A servo motor turns a robot's forearm through spur gears. Design the first gear, which sits on the motor shaft. Distances count from the motor's flange face.
- Shaft: 11 mm diameter, from a 15 mm shoulder at 4 mm to its end at 18 mm, with an M4 thread in its end and a 4 mm key from 4 to 14 mm.
- The motor's spigot stands 3 mm proud.
- Mating wheel: 108 teeth, module 0.8, 20° pressure angle, from 30 to 38 mm. The shafts are 50 mm apart. The wheel's teeth are thinned by 0.08 mm, and the pair needs 0.12 mm of backlash.
- The gear enters with the motor through a 24 mm hole in the gearbox wall.
- Peak torque 1.7 N m, in both directions, at up to 3,400 rpm.
- Grease lubrication.
- 800 a year.

Centres of 50 mm at module 0.8 make 125 teeth in all, so this gear has 17. Its root is only 11.6 mm across. Over an 11 mm shaft that would leave 0.3 mm of metal, so the teeth must stand beyond the shaft's end, which is also where the wheel is.

The piece is therefore a hub with a nose. An 18 mm hub takes the shaft and key in a blind bore. An 11.2 mm neck, just under the root and 9.7 mm long, lets a 32 mm hob run out short of the hub (a 50 mm one would cut into it), and 8 mm of teeth follow. An M4 screw goes in through the toothed end and pulls the gear onto the shaft, until the hub meets the shoulder.

A blind keyway needs somewhere for the slotting tool to end, so a 4.5 mm cross hole meets it near the bottom of the bore.

Peak tooth force is 1.7 / 0.0068 = 250 N, reversing at speed. I use 16MnCr5, turned, hobbed, case-hardened and ground on its seats. The teeth are thinned by 0.04 mm to make up the backlash.

The part in CadQuery (millimetres):

```python
"""J4 pinion, the gear on the motor shaft. The motor's flange face lies at z = 78, and the shaft points to +z."""

from math import acos, cos, pi, radians, sin, tan
import cadquery as cq

CLEAR = {3: 3.4, 4: 4.5, 5: 5.5, 6: 6.6, 8: 9, 10: 11, 14: 15.5}
KEY_DEPTH = {2: (1.2, 1), 3: (1.8, 1.4), 4: (2.5, 1.8), 5: (3, 2.3), 6: (3.5, 2.8), 8: (4, 3.3)}  # DIN 6885: shaft, hub
rise, shaft, reach, width, bolt = 3, 11, 18, 4, 4
module, teeth, thin = 0.8, 17, 0.04  # thin: what a tooth is cut under half the pitch
PRESSURE_ANGLE = 20
HUB_D = 20
BOX_REAR = 78
J4_WHEEL_X = (108, 116)
tip = module * (teeth + 2)


def flank(module, teeth, thin):
    """(radius, half angle of the gap) from the root to beyond the tip of an involute tooth."""
    pitch, alpha = module * teeth / 2, radians(PRESSURE_ANGLE)
    base, root, top = pitch * cos(alpha), pitch - 1.25 * module, pitch + 1.25 * module
    gap = (pi * module / 2 + thin) / (2 * pitch) - (tan(alpha) - alpha)
    points = [(root, gap)]
    for f in (0, 0.15, 0.4, 0.7, 1):
        r = base + (top - base) * f
        a = acos(min(base / r, 1))
        points.append((r, gap + tan(a) - a))
    return points


start, floor = BOX_REAR + rise + 1, BOX_REAR + reach + 0.3
hub_r, neck_r, bore_r, edge = HUB_D / 2 - 1, 11.2 / 2, shaft / 2, 0.3

gear = (
    cq.Workplane("XZ")
    .polyline([
        (bore_r + edge, start),
        (hub_r - edge, start),
        (hub_r, start + edge),
        (hub_r, floor + 2 - edge),
        (hub_r - edge, floor + 2),
        (neck_r, floor + 2),
        (neck_r, J4_WHEEL_X[0]),
        (tip / 2, J4_WHEEL_X[0]),
        (tip / 2, J4_WHEEL_X[1]),
        (0, J4_WHEEL_X[1]),
        (0, floor),
        (bore_r, floor),
        (bore_r, start + edge),
    ])
    .close()
    .revolve(360, (0, 0), (0, 1))
)

# end screw
gear = gear.faces(">Z").workplane(origin=(0, 0, J4_WHEEL_X[1])).hole(CLEAR[bolt])

# keyway run-out
key_end = floor - 2.7
gear = gear.cut(
    cq.Workplane("YZ", origin=(0, 0, key_end)).circle((width + 0.5) / 2).extrude(HUB_D / 2)
)

# keyway
key_reach = bore_r + KEY_DEPTH[width][1]
gear = gear.cut(
    cq.Workplane("XY", origin=(0, 0, start))
    .center(key_reach / 2, 0)
    .rect(key_reach, width)
    .extrude(key_end - start)
)

# Spur teeth, the first centred on x.
right, left = [[(r * cos(s * a), r * sin(s * a)) for r, a in flank(module, teeth, thin)] for s in (-1, 1)]
gap = (
    cq.Workplane("XY", origin=(0, 0, J4_WHEEL_X[0]))
    .moveTo(*right[0])
    .lineTo(*right[1])
    .spline(right[2:], includeCurrent=True)
    .lineTo(*left[-1])
    .spline(left[-2:0:-1], includeCurrent=True)
    .lineTo(*left[0])
    .close()
    .extrude(J4_WHEEL_X[1] - J4_WHEEL_X[0])
)
for i in range(teeth):
    gear = gear.cut(gap.rotate((0, 0, 0), (0, 0, 1), (i + 0.5) * 360 / teeth))

result = gear
```
